- Weld spatter flies at the side of a small aluminium gripper head, where a jaw comes out of a slot. This part shields that side.
- Datum: middle of the head's lower edge, z upward. The face is 44 wide and 80 high. Its upright edges are rounded at 3, so the middle 38 is flat.
- The slot is 18 wide, from z 5 to the top.
- M3 threads, 6 deep, at 15 either side of the middle, z 21.
- With the jaw closed, a link eye of 10 diameter comes flush with the face, its centre at z 45. Above it the jaw swings out through the slot.
- The aluminium beside the slot needs shielding too.
- Nothing else touches it. 600 a year.

Spatter sticks to aluminium and scars it, so the shield is mild steel, 1.5 thick and blackened. It is flat, so laser cutting makes it whole, with no tool to pay for.

The plate is 38 wide, like the flat of the face, and runs from z 4 to 80. It starts 1 below the slot's floor, so no gap is left there. The lower part closes the slot up to z 37. The closed link eye reaches down to 45 − 5 = 40, which leaves 3 between eye and sill.

From the sill up there is a window 18 wide, the full width of the slot, open at the top for the jaw. The two strips beside it are 10 wide and cover the flat aluminium there. The head's rounded edges, 3 on each side, stay bare. That misses the brief, which wants the aluminium beside the slot shielded. The plate must become 44 wide, like the whole face (`guard_w` 44 in `SMALL`): each strip is then 44/2 − 18/2 = 13 wide and reaches out over the rounded edge. It stays flat, and its holes stay where they are. Two 3.4 holes take M3 x 6 screws, which leaves 4.5 in the thread.

The model, in CadQuery:

```python
"""Guard 25. The origin is the brief's datum, but y runs up the head, where the brief has z; here z points out of the face."""

import cadquery as cq

CLEAR = {3: 3.4, 4: 4.5, 5: 5.5, 6: 6.6, 8: 9, 10: 11}
FLOOR = 5
head_h = 80
slot_w = 18
guard_w = 38
sill = 37
GUARD_T = 1.5
GUARD_SCREWS = [(-15, 21), (15, 21)]

w, slot, top = guard_w / 2, slot_w / 2, head_h

part = (
    cq.Workplane("XY")
    .polyline([(-w, FLOOR - 1), (w, FLOOR - 1), (w, top), (slot, top), (slot, sill), (-slot, sill), (-slot, top), (-w, top)])
    .close()
    .extrude(GUARD_T)
)
part = part.edges("|Z and <Y").fillet(3)
part = part.edges("|Z").edges("<X or >X").edges(">Y").fillet(2) if False else part
part = (
    part.edges("|Z")
    .filter(lambda e: (abs(e.Center().x) > w - 0.1 and e.Center().y > top - 0.1) or abs(e.Center().y - sill) < 0.1)
    .fillet(2)
)

screws = cq.Workplane("XY").pushPoints(GUARD_SCREWS).circle(CLEAR[3] / 2).extrude(GUARD_T)

result = part.cut(screws)
```
